A track's gearmotor drives its wheel through a short floating splined shaft. This coupling joins that shaft to the gearhead. Lengths run from the shoulder on the gearhead's shaft.
- Gearhead shaft: 14 mm, 35 mm long, with a 5 mm key 25 mm long whose middle is at 19 mm.
- Floating shaft: involute spline, module 1, 18 teeth, 20° pressure angle, 20 mm over the tips. Its teeth are 0.1 mm thinner than nominal, which gives the play. It starts at 35.5 mm, needs 18 mm of engagement and must stay free to tilt and slide in grease.
- Surroundings: it turns inside a fixed 26 mm bore.
- Torque: 17 N·m steady, 40 N·m peak, both ways, at 100 rpm.
- It must not creep along the gearhead's shaft.
- Damp surroundings. 200 a year.

With a 26 mm bore around it and a 20 mm spline inside, there is little wall to spend. I take 25 mm outside, which leaves 0.5 mm all round. The spline's root is 20.5 mm, so 2.25 mm of wall remains.

Between the 14 mm bore and the spline lies a relief, 21 mm across and 3 long. Keyway and spline are both broached into it, one from each end, and it then holds grease. It is also the thinnest section: 40 N·m gives 40,000 / 1540 = 26 MPa there. Stainless 420 carries that easily and resists the damp.

The length adds up to 35 + 3 + 18 = 56 mm. An M4 set screw opposite the key, at its middle, stops creep.

The piece is turned from bright bar, so the outside needs no cut.

The part in FreeCAD (millimetres):

```python
"""Drive sleeve. z = 0 bears on the shoulder of the gearhead's shaft."""

import FreeCAD as App
import Part
from FreeCAD import Vector
from math import acos, cos, degrees, pi, radians, sin, tan

UP = Vector(0, 0, 1)
SLEEVE_OUTSIDE = 25
SPLINE_MODULE, SPLINE_TEETH, SPLINE_ANGLE, SPLINE_BORE = 1, 18, 20, 17  # involute splines
SPLINE_L, SPLINE_RELIEF = 18, (21, 3)  # the broach runs out in the relief, which then holds the grease
SHAFT_D = 14
SHAFT_L, SHAFT_SHOULDER = 39, (17, 4)  # the catalogue shaft, from the mounting face
MOTOR_KEY = (23, 25)  # middle and length


def polar(r, angle, z=0):
    return Vector(r * cos(radians(angle)), r * sin(radians(angle)), z)


def stepped(*steps, edge=0.5):
    """Half section of (diameter, length) steps along z. edge chamfers both ends; a negative one flares them, for a bore."""
    points, z = [], 0
    for d, length in steps:
        points += [(d / 2, z), (d / 2, z + length)]
        z += length
    (r0, z0), (r1, z1) = points[0], points[-1]
    points = [(r0 - edge, z0), (r0, z0 + abs(edge)), *points[1:-1], (r1, z1 - abs(edge)), (r1 - edge, z1)]
    return section_of([(0, z0), *points, (0, z1)])


def section_of(points):
    """A half section through (r, z) points."""
    corners = [Vector(r, 0, z) for r, z in points]
    return Part.Face(Part.makePolygon(corners + corners[:1]))


MOTOR_KEYWAY = (5, SHAFT_D / 2 + 2.3)  # DIN 6885: width, and reach from the axis
SPLINE_D = SPLINE_MODULE * SPLINE_TEETH
SOCKET_ROOT = SPLINE_D + 2.5 * SPLINE_MODULE
SLEEVE_KEYED = SHAFT_L - SHAFT_SHOULDER[1]
DRIVE_SLEEVE = (SLEEVE_OUTSIDE, SLEEVE_KEYED + SPLINE_RELIEF[1] + SPLINE_L)
TAP_D, TAP_DEPTH = 4, (SLEEVE_OUTSIDE - SHAFT_D) / 2 + 0.5
TAP_Z = MOTOR_KEY[0] - SHAFT_SHOULDER[1]


def involute(d):
    a = acos(min(SPLINE_D * cos(radians(SPLINE_ANGLE)) / d, 1))
    return tan(a) - a


def spline_outline(root, tip, z):
    """The corners of the teeth between two diameters."""
    half = lambda d: degrees(pi * SPLINE_MODULE / 2 / SPLINE_D + involute(SPLINE_D) - involute(d))
    flank = (root, *(SPLINE_D + k * SPLINE_MODULE for k in (-0.7, 0, 0.7, 1.4)), tip)
    return [polar(d / 2, (k + 0.5) * 360 / SPLINE_TEETH + s * half(d), z) for k in range(SPLINE_TEETH) for s in (-1, 1) for d in flank[::-s]]


def spline_socket(z0):
    corners = spline_outline(SPLINE_BORE - 0.2, SOCKET_ROOT, z0)
    return Part.Face(Part.makePolygon(corners + corners[:1])).extrude(UP * SPLINE_L)


sleeve = stepped(DRIVE_SLEEVE).revolve(Vector(0, 0, 0), UP, 360)
bore = stepped((SHAFT_D, SLEEVE_KEYED), SPLINE_RELIEF, (SPLINE_BORE, SPLINE_L), edge=-0.5)
sleeve = sleeve.cut(bore.revolve(Vector(0, 0, 0), UP, 360))

width, reach = MOTOR_KEYWAY
sleeve = sleeve.cut(Part.makeBox(reach, width, SLEEVE_KEYED, Vector(0, -width / 2, 0)))
sleeve = sleeve.cut(spline_socket(DRIVE_SLEEVE[1] - SPLINE_L))

# the tapped hole starts 1 mm outside the sleeve
sleeve = sleeve.cut(Part.makeCylinder(TAP_D / 2, TAP_DEPTH + 1, Vector(-SLEEVE_OUTSIDE / 2 - 1, 0, TAP_Z), Vector(1, 0, 0)))

result = sleeve.removeSplitter()
Part.show(result)
```
